- Shields the corner beside a running saw blade, below the drive; one sits on each side of the blade.
- Datum: the fixing screw's centre on the saw's flat front wall.
- Wall: M4 thread, 10 deep, for an M4 x 12 cap screw with a head 7 mm across and 4 high. A second hole, 4.2 mm across and 5 deep, lies 11 mm above it. Count on flat wall for only 4.5 mm below the screw and 4.5 mm beyond it, away from the blade.
- The blade's side passes 19.9 mm from the screw, on the left of one block and on the right of the other. The block must never turn into it.
- It may stand out 17 mm from the wall, so that it doesn't cost cutting depth.
- Flying grit, water, and a push of up to 200 N from the work.
- 6,000 a year, the same piece for both sides.

The same piece has to serve left and right, so it is symmetrical about the line through its screw hole and its peg. It is 36 mm wide, which leaves 1.9 mm to the blade at the wall, and its sides taper away by 6 degrees. It stands out 15 mm. Its lower and outer rims hang past the flat of the wall, so a 200 N push on the face's outer edge, 13 mm from the screw, prises at the screw with 200 x 8.5 / 4.5 = 380 N, which an M4 screw and the floor under its head bear easily.

One screw alone would let the block turn, and its upper corners lie about 25 mm from the screw, so they would reach the blade. A moulded peg reaches 3 mm into the second hole to prevent that. A sideways push of 200 N at an upper corner, 15 mm above the screw, loads it with 200 x 15 / 11 = 273 N. If it stood free for the 12.5 mm between the face and the wall, at 4.4 mm thick it would bend there with about 410 MPa, where wet glass-filled nylon bears about 100. So a rib ties it to each side wall, from the face down to the block's back, 1.5 mm thick at the face and 1 mm at the back, so that it leaves the mould. Only the peg's last 3 mm bend, with about 70 MPa.

It is injection-moulded in glass-filled nylon, hollow from behind with 2.5 mm walls, so that it cools evenly. The screw sits in a well on a 3 mm floor, which leaves 9 mm of thread in the wall and sinks the head 8 mm below the face, out of reach of the work. The outer edges are rounded to 3.5 mm.

The model, in CadQuery:

```python
"""Guard block.

The origin is the middle of the block's back, on the saw's wall: y runs up, z out from the wall,
and the screw's centre is at y = -4. BLOCK_AT, BLOCK_SCREW_Y and BLOCK_PEG_Y are places on the
saw; only the differences between their heights count here.
"""

from math import radians, tan
import cadquery as cq

BLOCK_AT, BLOCK_SIZE, BLOCK_SCREW_Y, BLOCK_PEG_Y = (104, -143, 22), (36, 34, 15), -147, -136


def post(at, d, z0, z1, draft):
    """A round boss, d across at z0, drafted toward z1; a negative draft makes a well."""
    high = abs(z1 - z0)
    return cq.Workplane(obj=cq.Solid.makeCone(
        d / 2, d / 2 - high * tan(radians(draft)), high,
        cq.Vector(at[0], at[1], z0), cq.Vector(0, 0, 1 if z1 > z0 else -1),
    ))


BLOCK_HOLE, BLOCK_SEAT = (0, BLOCK_SCREW_Y - BLOCK_AT[1]), 3


def block_form(wall=0):
    wide, high, deep = BLOCK_SIZE
    shape = (
        cq.Sketch()
        .rect(wide - 2 * wall, high - 2 * wall)
        .vertices("<Y").fillet(9 - wall)
        .reset()
        .vertices(">Y").fillet(6 - wall)
        .reset()
    )
    return (
        cq.Workplane("XY")
        .placeSketch(shape)
        .extrude(deep - wall, taper=6)
        .faces(">Z").edges().fillet(3.5 - wall)
        .cut(post(BLOCK_HOLE, 8 + 1.6 * wall, 0 if wall else BLOCK_SEAT, deep, -2))
    )


screw_hole = cq.Workplane("XY").center(*BLOCK_HOLE).circle(4.5 / 2).extrude(BLOCK_SEAT)
peg = post((0, BLOCK_PEG_Y - BLOCK_AT[1]), 4.4, BLOCK_SIZE[2] - 2, -3, 1)

# ribs tie the peg to both side walls, so that only its end in the saw's wall can bend
peg_ribs = (
    cq.Workplane("YZ")
    .center(BLOCK_PEG_Y - BLOCK_AT[1], 0)
    .polyline([(-0.5, 0), (0.5, 0), (0.75, BLOCK_SIZE[2] - 2), (-0.75, BLOCK_SIZE[2] - 2)])
    .close()
    .extrude(BLOCK_SIZE[0] / 2 - 2, both=True)
)

block = block_form().cut(block_form(2.5)).cut(screw_hole).union(peg).union(peg_ribs)

result = block
```
